Connectors are picked from the sides by two of these, one per jaw. Datum is the seat on the jaw: Z 0 at the seat, toward the tip; Y outward from the tool's axis, at the innermost setting.

- Seat: a rib 2.8 mm wide and 0.9 high, along Y
- M1.6 threads in the rib at Y 9 and 11.4; screw head 3 mm across
- Adjustable outward by 5 mm without a gap in the range
- The jaw swings inward about Y 5.25, Z −6.2; gripping faces must be parallel after 6°
- Rubber pad on the gripping face: 5.2 × 2.4 × 0.5 mm, ending at the tip, Z 7.6, with its face at Y 3
- Neighbouring parts on the board: nothing of the open tip beyond Y 5
- Grip 1.4 N, 1.2 mm from the tip; knocks in handling
- 1,000 a year

A thin tip that gets knocked should be tough, so that it springs back and neither snaps nor stays bent; the wear falls on the rubber pad. So I mill the finger from O1, harden it, temper it back to 48 HRC, as for a spring, and grind the keyway and the gripping face.

The gripping face leans 6°, from Y 2.84 at the foot to 3.5 at the tip, and comes parallel after the 6° swing. The tip is 0.9 mm thick and ends at Y 4.4. At the root the blade is 1.16 mm thick; 1.4 N on 5.1 mm gives about 6 MPa there.

The keyway is 2.86 mm wide, 0.06 over the rib, and 0.7 mm deep. The foot therefore rests on the rib's top, with 1.3 mm of metal under the screw.

The slot lets the screw travel 2.6 mm. The threads are 2.4 mm apart, so the two ranges overlap and add up to 5 mm. The R0.8 fillet at the blade's root ends just short of the screw's head at the slot's inner end.

CAD program (CadQuery, mm):

```python
"""Finger. Origin where the plane of the rib's top meets the tool's axis. The keyway keeps it square, and one screw clamps it."""

import math
import cadquery as cq

SCREW_HOLE = 1.8
RAIL_AT = 20
RAIL_T = 2.5
RAIL_END = 13
RIB_W, RIB_H = 2.8, 0.9
FINGER_SCREWS = (9, 11.4)
TIP_AT, TIP_Y, TIP_T, GRIP_ANGLE = 31, 3, 0.9, 6
GRIP_T = 0.5
FINGER_W, FOOT_T, FOOT_END, KEY_DEPTH, KEY_PLAY = 5.2, 1.3, 10.8, 0.7, 0.06
ROOT_Y, ROOT_R, SLOT_TRAVEL = 4, 0.8, 2.6
RIB_AT = RAIL_AT + RAIL_T + RIB_H
GRIP_SLOPE = math.tan(math.radians(GRIP_ANGLE))
BLADE_Y = TIP_Y + GRIP_T
HEEL_Y = BLADE_Y - (TIP_AT - RIB_AT - FOOT_T) * GRIP_SLOPE


def finger_outline():
    """The finger seen from the side: across the sketch is Y, up is Z."""
    tip = TIP_AT - RIB_AT
    return (
        cq.Workplane("YZ")
        .polyline([
            (HEEL_Y, FOOT_T),
            (HEEL_Y, -KEY_DEPTH),
            (FOOT_END, -KEY_DEPTH),
            (FOOT_END, FOOT_T),
            (ROOT_Y, FOOT_T),
            (BLADE_Y + TIP_T, tip),
            (BLADE_Y, tip),
        ])
        .close()
    )


def finger_slot():
    return (
        cq.Workplane("XY")
        .center(0, FINGER_SCREWS[0] - SLOT_TRAVEL / 2)
        .slot2D(SLOT_TRAVEL + SCREW_HOLE, SCREW_HOLE, 90)
    )


keyway = (
    cq.Workplane("XY", origin=(0, 0, -KEY_DEPTH))
    .box(RIB_W + KEY_PLAY, 2 * RAIL_END, KEY_DEPTH, centered=(True, True, False))
)

finger = (
    finger_outline()
    .extrude(FINGER_W / 2, both=True)
    .edges(cq.selectors.NearestToPointSelector((0, ROOT_Y, FOOT_T)))
    .fillet(ROOT_R)
    .cut(keyway)
    .cut(finger_slot().extrude(FOOT_T))
)

result = finger
```
